We need a front bar for a tracked robot of 383 kg. It takes knocks for the hull's nose, and the crew hooks on to it to drag the robot out when it's stuck.

The nose is a vertical face of 5 mm aluminium 5052, flat from 180 to 310 mm above the floor and 364 mm wide. The edges of the 8 mm hull sides lie flush beside it, out to 190 mm from the centre line. Track tensioners slide along both flanks from 190 mm outward, so stay inside that. The tracks reach 130 mm ahead of the nose; don't go past them.

The recovery shackle has an upright 20 mm pin and 32 mm between its jaws. Count on 5 kN straight ahead, for a winch pull up a 40° slope with locked tracks. It works in mud and rain. 40 a year.

The pull has to spread into a nose only 5 mm thick, so I make the bar nearly as wide as the hull: 372 mm. It can then be welded along its whole length and reaches 4 mm on to each side plate, yet stays 4 mm clear of the tensioners. It is milled from 30 mm plate in 6061-T6, which welds to the hull and fits the 32 mm shackle.

Most of the bar is only 12 mm deep. The middle stands out to 52 mm, well behind the tracks' front, and carries a 22 mm hole for the 20 mm pin. Ahead of the hole 12 mm of metal is left. At 5 kN it shears over 2 × 12 × 30 mm, which is 7 MPa. Radii of 20 mm lead the middle into the bar and round its front corners.

CAD program (build123d, mm):

```python
"""Bumper. x = 0 is the nose's face and -x points ahead; z runs up from the bar's underside, which sits 228 mm above the floor."""

from math import acos, sin, tan
from build123d import *

CENTRE = [(0, 0)]
AXES = {"x": Vector(1, 0, 0), "y": Vector(0, 1, 0), "z": Vector(0, 0, 1)}


def spot(on, point, height):
    a, b = point[:2]
    return Vector({"x": (height, a, b), "y": (a, height, b), "z": (a, b, height)}[on])


def symmetric(half):
    """A whole outline from the half that lies above the x axis."""
    return [*half, *[(p[0], -p[1], *p[2:]) for p in reversed(half)]]


def outline(corners, height=0, on="z"):
    """A sketch through corners (a, b) or (a, b, radius)."""
    points, runs = [spot(on, c, height) for c in corners], []
    for k, (corner, here) in enumerate(zip(corners, points)):
        radius = corner[2] if len(corner) > 2 else 0
        if not radius:
            runs.append([here])
            continue
        back, ahead = (points[k - 1] - here).normalized(), (points[(k + 1) % len(points)] - here).normalized()
        half = acos(back.dot(ahead)) / 2
        crown = here + (back + ahead).normalized() * (radius / sin(half) - radius)
        runs.append([here + back * (radius / tan(half)), crown, here + ahead * (radius / tan(half))])
    edges = []
    for run, following in zip(runs, runs[1:] + runs[:1]):
        if len(run) == 3:
            edges.append(Edge.make_three_point_arc(*run))
        if (following[0] - run[-1]).length > 1e-6:
            edges.append(Edge.make_line(run[-1], following[0]))
    return Face(Wire(edges))


def pad(corners, start, end, on="z", mode=Mode.ADD):
    extrude(outline(corners, min(start, end), on), amount=abs(end - start), dir=AXES[on], mode=mode)


def cylinders(diameter, start, end, at, on):
    return [Solid.make_cylinder(diameter / 2, abs(end - start), Plane(spot(on, p, min(start, end)), z_dir=AXES[on])) for p in at]


def drill(diameter, start, end, at=CENTRE, on="z", frame=Location()):
    add([frame * hole for hole in cylinders(diameter, start, end, at, on)], mode=Mode.SUBTRACT)


with BuildPart() as bar:
    pad(symmetric([(0, 186), (-12, 186), (-12, 48, 20), (-52, 22, 20)]), 0, 30)
    drill(22, 0, 30, [(-29, 0)])  # towing eye

result = bar.part
```
